This piece joins a rover's wheel spindle to its leg and holds the wheel motor. Distances run from the spindle's face towards the leg, in mm.

- Spindle: flange 104 across, bore 58; six M6 threads on a 90 circle.
- Leg: face at 50, bore 78, 7.5 deep; the six screws come through it.
- Stator: 50 across, from 7 to 21; windings 46.8 across reach 4 further each way. The rotor's air gap is 0.6.
- Shaft: in an 8 × 22 × 7 bearing from −8 to −1; 11 across beside it.
- Shield with the second bearing: 70 across, seated at 33, three M3 screws on a 63 circle.

The wheel's load, 780 N, acts 80 outboard of the spindle's face; peak torque is 38 N m. Rain and dust must not enter at the leg. Eight a year.

A 0.6 mm air gap leaves little room for runout, so stator seat, bearing seat and shield seat are turned in one chucking. The spigot for the spindle follows. The material is 6061 aluminium, light and a good path for the motor's heat.

Strength doesn't set the walls. Near the leg the section is 104 outside and 70 inside, and 780 × 125 N mm over 87,800 mm³ gives about 1 MPa. That leaves metal to spare, so six 20 mm holes are drilled between the screws from the spindle's side, where its flange covers them.

The 57.94 mm spigot enters the spindle by 10 mm and carries the bearing inside it. At the other end a 77.92 mm spigot centres the leg. Its groove, 75.6 mm across, squeezes a 1.5 mm O-ring by 0.3 mm. The six long screws pass right through in 6.6 mm holes.

Bare metal wouldn't keep rain out at the spindle's joint: it can creep there along these screws from the leg, or in at the flange's edge, and the 20 mm holes leave a land of only 1 mm round the spindle's bore. So a bead of soft sealing compound goes all round the root of the 57.94 mm spigot before the spindle is fitted. The 0.5 mm chamfer on the spindle's bore gives it room. Water may still stand in the 20 mm holes, but they lie outside the bead. Whenever the spindle comes off, the bead is renewed.

CAD program (OpenSCAD, mm):

```openscad
// Motor housing. z runs from the leg towards the wheel: the spindle's face is at z = -10, the leg's at z = -60.

$fn = 180;
eps = 0.01;

PITCH_M3 = 0.5;
CLEAR_M6 = 6.6;
C = 0.5;  // lead-in on bores and spigots

SPINDLE_Z = -10;
SPINDLE_FLANGE_D = 104;
SPINDLE_BORE = 58;
SPINDLE_PCD = 90;
HOUSING_Z = -60;
HOUSING_D = 122;
SPIGOT_D = 78;
SPIGOT_L = 7;
ORING_Z = -63.5;
GROOVE_D = 75.6;
STATOR_D = 50;
STATOR_Z = -17;
MOTOR_FLOOR = STATOR_Z + 6;
SMALL_OD = 22;
SMALL_W = 7;
SMALL_Z = -9;
SHIELD_D = 70;
SHIELD_SEAT = -43;
SHIELD_PCD = 63;

// Before the spindle is fitted, a bead of soft sealing compound goes all round the root of its spigot, at SPINDLE_Z
// Each corner: diameter, z, edge (a chamfer if positive, a fillet's radius if negative)
HOUSING = [
    [SHIELD_D, HOUSING_Z - SPIGOT_L, C],
    [SPIGOT_D - 0.08, HOUSING_Z - SPIGOT_L, C],
    [SPIGOT_D - 0.08, ORING_Z - 1, 0],
    [GROOVE_D, ORING_Z - 1, 0],
    [GROOVE_D, ORING_Z + 1, 0],
    [SPIGOT_D - 0.08, ORING_Z + 1, 0],
    [SPIGOT_D - 0.08, HOUSING_Z, 0],
    [SPINDLE_FLANGE_D, HOUSING_Z, C],
    [SPINDLE_FLANGE_D, -46, -10],
    [HOUSING_D, -24, -30],
    [HOUSING_D, SPINDLE_Z, 1],
    [SPINDLE_BORE - 0.06, SPINDLE_Z, 0],
    [SPINDLE_BORE - 0.06, 0, C],
    [18, 0, 0],
    [18, SMALL_Z + SMALL_W, 0],
    [SMALL_OD, SMALL_Z + SMALL_W, 0],
    [SMALL_OD, MOTOR_FLOOR, C],
    [48, MOTOR_FLOOR, 0],
    [48, STATOR_Z, 0],
    [STATOR_D + 0.05, STATOR_Z, 0],
    [STATOR_D + 0.05, -33, C],
    [56, -33, 0],
    [56, SHIELD_SEAT, 0],
    [SHIELD_D, SHIELD_SEAT, 0]
];

function unit(v) = v / norm(v);
function point(corner) = [corner[0] / 2, corner[1]];

// Arc of radius r that rounds the corner p; u and v point along its two sides
function arc(p, u, v, r, steps = 16) =
    let (
        a = acos(u * v),
        m = unit(u + v),
        centre = p + m * r / sin(a / 2),
        middle = atan2(-m[1], -m[0]),
        half = sign(cross(u, v)) * (90 - a / 2)
    )
    [for (k = [0 : steps])
        let (t = middle + half * (1 - 2 * k / steps))
        centre + r * [cos(t), sin(t)]];

function edge(p, u, v, e) =
    e > 0 ? [p + e * u, p + e * v] :
    e < 0 ? arc(p, u, v, -e) :
    [p];

// Half the section of a round piece.
module section(corners) {
    n = len(corners);
    polygon([
        for (i = [0 : n - 1])
            let (
                p = point(corners[i]),
                u = unit(point(corners[(i + n - 1) % n]) - p),
                v = unit(point(corners[(i + 1) % n]) - p)
            )
            each edge(p, u, v, corners[i][2])
    ]);
}

// Places on a bolt circle.
module bolt_circle(d, count, first = 0) {
    for (k = [0 : count - 1])
        rotate([0, 0, first + 360 * k / count])
            translate([d / 2, 0, 0])
                children();
}

// A drilled hole, up from z = 0.
module plain(d, depth) {
    rotate_extrude()
        polygon([[0, -eps], [d / 2, -eps], [d / 2, depth], [0, depth + 0.3 * d]]);
}

// A tapped hole, up from z = 0. A blind one is drilled four pitches deeper than its thread.
module tapped(d, pitch, depth) {
    drill = d - pitch;
    bottom = depth + 4 * pitch;
    rotate_extrude()
        polygon([
            [0, -eps], [d / 2, -eps], [d / 2, depth], [drill / 2, depth],
            [drill / 2, bottom], [0, bottom + 0.3 * drill]
        ]);
}

difference() {
    rotate_extrude()
        section(HOUSING);

    translate([0, 0, SPINDLE_Z])
        mirror([0, 0, 1])
            bolt_circle(SPINDLE_PCD, 6, 30)
                plain(CLEAR_M6, SPINDLE_Z - HOUSING_Z + 1);

    translate([0, 0, SHIELD_SEAT])
        bolt_circle(SHIELD_PCD, 3, 30)
            tapped(3, PITCH_M3, 7.5);

    // for lightness
    translate([0, 0, SPINDLE_Z])
        mirror([0, 0, 1])
            bolt_circle(80, 6)
                plain(20, 27);
}
```
